- Three like motors drive three gears that lie one behind the other on a common axis. This spacer moves a motor's pinion out by one gear plane, 22 mm.
- It sits on the motor's 24 mm shaft, between a 30 mm shoulder and the pinion. One motor takes two of them, another takes one.
- The shaft's key is 8 mm wide and stands 3 mm above it along the whole length.
- The pinion is pressed on against the spacer.
- A neighbouring gear of 124 mm turns beside it, its axis 90 mm away. Everything must pass a 68 mm hole with the motor.
- Up to 4,500 rpm, in oil.
- 600 a year.

Only the length matters here: 22 mm, so that each spacer shifts the pinion by one plane. With spacers, all three motors and pinions stay alike.

It transmits no torque and sees only the pressing force, so free-cutting steel does. It is turned and bored in one set-up, parted off and faced.

The bore is 24.2 mm, a slide fit, since a tight one would need a second pressing. A slot 8.2 mm wide runs right through for the key; it is broached.

The outside is 38 mm. That covers the 30 mm shoulder and leaves 3.2 mm of wall at the slot's corners. The neighbouring gear's teeth come within 90 - 62 = 28 mm of the shaft's axis, so 9 mm stay clear. Chamfers of 0.5 mm round the bore and the outside keep burrs off the faces that set the pinion's place. The slot's edges have none, so they are deburred with a file after broaching.

The part in FreeCAD (millimetres):

```python
"""Pinion spacer."""

import FreeCAD as App
import Part
from FreeCAD import Vector


def sleeve(d, z0, z1, bore, c):
    """The profile of a tube, with chamfers c."""
    r, b = d / 2, bore / 2
    inside = [(b + c, z1), (b, z1 - c), (b, z0 + c), (b + c, z0)]
    return [(r - c, z0), (r, z0 + c), (r, z1 - c), (r - c, z1)] + inside


# flange FF130, with a long shaft made to order
SMALL_MOTOR_SHAFT = 24
SMALL_MOTOR_KEY = 8
KEY_HIGH = 3
PINION_STEP = 22
PINION_SPACER = sleeve(38, 0, PINION_STEP, SMALL_MOTOR_SHAFT + 0.2, 0.5)

points = [Vector(r, 0, z) for r, z in PINION_SPACER]
profile = Part.Face(Part.makePolygon(points + points[:1]))
spacer = profile.revolve(Vector(0, 0, 0), Vector(0, 0, 1), 360)

keyway = Part.makeBox(
    SMALL_MOTOR_SHAFT / 2 + KEY_HIGH + 0.3,
    SMALL_MOTOR_KEY + 0.2,
    PINION_STEP,
    Vector(0, -SMALL_MOTOR_KEY / 2 - 0.1, 0),
)
spacer = spacer.cut(keyway)

result = spacer
Part.show(result)
```
